Under a gimbal's camera plate runs a dovetail groove. A lever on the plate must clamp the plate anywhere along it, and this is the threaded piece in the groove that the lever's screw pulls on. Heights are from the plate's underside.

- Groove: 8.4 mm wide at the mouth, straight for 0.5 mm, then opening at 45 degrees to 13 mm at its floor, 2.8 mm down.
- Screw: M4 left-hand, with its tip 2.4 mm below the datum. It pulls with 500 N.
- The plate has a recess round the screw, 6.5 mm across and 2 mm deep.
- A 2 mm pin stands 2.4 mm out of the plate, 5 mm from the screw's axis along the groove, to keep the piece in line.
- Along the groove there are 8.4 mm free on the pin's side of the screw and 5.5 mm on the other.
- 200,000 a year.

In the groove alone an M4 screw would find only about 2 mm of thread, three turns. I use the recess above: a round collar, 6.2 mm across, rises 1.6 mm into the plate and brings the engagement to 4 mm.

Below it the body follows the groove, 8.1 mm wide at the neck and 11.9 at the foot, with 45 degree flanks that pull up under the lips. It stays 0.2 mm off the groove's floor, so it slides when loose. It is 10 mm long, which fits the shorter side and spreads the 500 N. Each flank takes 250 N; in shear that is 250 / (10 x 2.25) = 11 MPa.

A half-round notch in one end fits over the pin, so the nut can't turn while the plate is off its arm. Flanks, collar and notch come straight from metal injection moulding in stainless 316, and only the thread is cut.

CAD program (FreeCAD, mm):

```python
"""Slide nut. Drawn up under the groove's lips by the lower plate's lever"""

import FreeCAD as App
import Part
from FreeCAD import Vector

COARSE = {1.6: 0.35, 2: 0.4, 2.5: 0.45, 3: 0.5, 4: 0.7, 5: 0.8, 6.35: 1.27}  # 6.35: 1/4-20 UNC
SLIDE_PIN_D = 2
GROOVE_W, GROOVE_DEEP, GROOVE_LAND = 8.4, 2.8, 0.5


def mirrored(*corners):
    """Corners, and their mirror images about x = 0."""
    return [*corners, *((-c[0], *c[1:]) for c in corners[::-1])]


def rod(at, along, diameter, length):
    """A cylinder that starts at a point."""
    return Part.makeCylinder(diameter / 2, length, Vector(*at), Vector(*along))


def across(corners, y0, y1):
    """A profile in x and z, drawn from y0 to y1."""
    points = [Vector(x, y0, z) for x, z in corners]
    return Part.Face(Part.makePolygon(points + points[:1])).extrude(Vector(0, y1 - y0, 0))


def tapped(at, along, thread, deep, through=False, hand="right"):
    """A tapped hole; deep is the thread's length. A left-hand one is only marked so, and takes a left-hand tap"""
    pitch = COARSE[thread]
    tap_depth = deep + 2 * pitch * through
    return rod(at, along, thread, tap_depth)


NUT_COLLAR_D, NUT_COLLAR_H, NUT_L = 6.2, 1.6, 10


def slide_nut_blank():
    top, under = -0.3, 0.2 - GROOVE_DEEP
    neck, foot = GROOVE_W / 2 - 0.15, GROOVE_W / 2 - GROOVE_LAND - under - 0.35
    nut = across(mirrored((neck, top), (neck, 0.15 - GROOVE_LAND), (foot, under + 0.35), (foot, under)), -NUT_L / 2, NUT_L / 2)
    nut = nut.cut(rod((0, -NUT_L / 2, -4), (0, 0, 1), SLIDE_PIN_D + 0.2, 4))
    nut = nut.fuse(rod((0, 0, top), (0, 0, 1), NUT_COLLAR_D, NUT_COLLAR_H - top))
    return nut.removeSplitter()


nut = slide_nut_blank()
nut = nut.cut(tapped((0, 0, NUT_COLLAR_H), (0, 0, -1), 4, NUT_COLLAR_H + GROOVE_DEEP - 0.2, through=True, hand="left"))

result = nut.removeSplitter()
Part.show(result)
```
